- Upright shaft that joins a line reel to its rewind spring and its turn counter, in a trolley's housing open to damp.
- Datum: the shaft's lower end; heights run upward.
- Two ball bearings of 6 mm bore, at 0 to 5 mm and 38 to 43 mm.
- The reel sits between them, from 5 to 37 mm, and is held by an M3 set screw at 30 mm.
- The spring's hub (48 to 56 mm) and the counter's rotor (58 to 65 mm) have 6 mm bores with one flat, 2.5 mm from the axis. Both slide on from above.
- Spring torque 0.05 N m. The line pulls at 15 mm height, with snatches of about 50 N.
- A deck closes the space at 73 mm.
- 200 a year.

Everything on this shaft has a 6 mm bore, so I make it a plain rod, 5.98 mm in diameter and 67 mm long. Without shoulders it can be ground centreless, and all parts slide on. The reel, held by its set screw between the two bearings, keeps the shaft at its height.

A 50 N snatch at 15 mm height, between bearings 38 mm apart, bends it with 0.42 N m. That is 20 MPa, so strength isn't the question. Damp is, and 303 stainless turns well and doesn't rust here.

Two flats are milled on one side, 2.5 mm from the axis. The lower runs from 26 to 34 mm and gives the set screw a seat, where its burr can't jam the reel's bore. The upper runs from 46 mm to the top and drives the spring's hub and the counter. Between them the shaft stays round for the upper bearing. Both ends have 0.4 mm chamfers.

The model, in OpenSCAD:

```openscad
// Reel shaft.

$fn = 96;
eps = 0.01;

SMALL_BEARING = [6, 13, 5];
SENSOR_SHAFT = 6;
SHAFT_FLAT = 0.5;
REEL_Z = 167;
SET_SCREW_Z = 192;
CASSETTE_Z = 209;

SHAFT_D = SENSOR_SHAFT - 0.02;
SHAFT_TOP = 229;
REEL_SHAFT_Z = REEL_Z - SMALL_BEARING[2];
REEL_SHAFT_LENGTH = SHAFT_TOP - REEL_SHAFT_Z;
CHAMFER = 0.4;
REEL_FLATS = [
    [SET_SCREW_Z - 4 - REEL_SHAFT_Z, 8],
    [CASSETTE_Z - 1 - REEL_SHAFT_Z, SHAFT_TOP - CASSETTE_Z + 1 + eps]
]; // from, length

// What a flat takes off a shaft.
module beyond_flat(d, z, length) {
    translate([d / 2 - SHAFT_FLAT, -d / 2, z])
        cube([d, d, length]);
}

// A turned shaft with both ends chamfered.
module turned(d, length, chamfer) {
    r = d / 2;
    rotate_extrude()
        polygon([
            [0, 0],
            [r - chamfer, 0],
            [r, chamfer],
            [r, length - chamfer],
            [r - chamfer, length],
            [0, length]
        ]);
}

difference() {
    turned(SHAFT_D, REEL_SHAFT_LENGTH, CHAMFER);
    for (flat = REEL_FLATS)
        beyond_flat(SENSOR_SHAFT, flat[0], flat[1]);
}
```
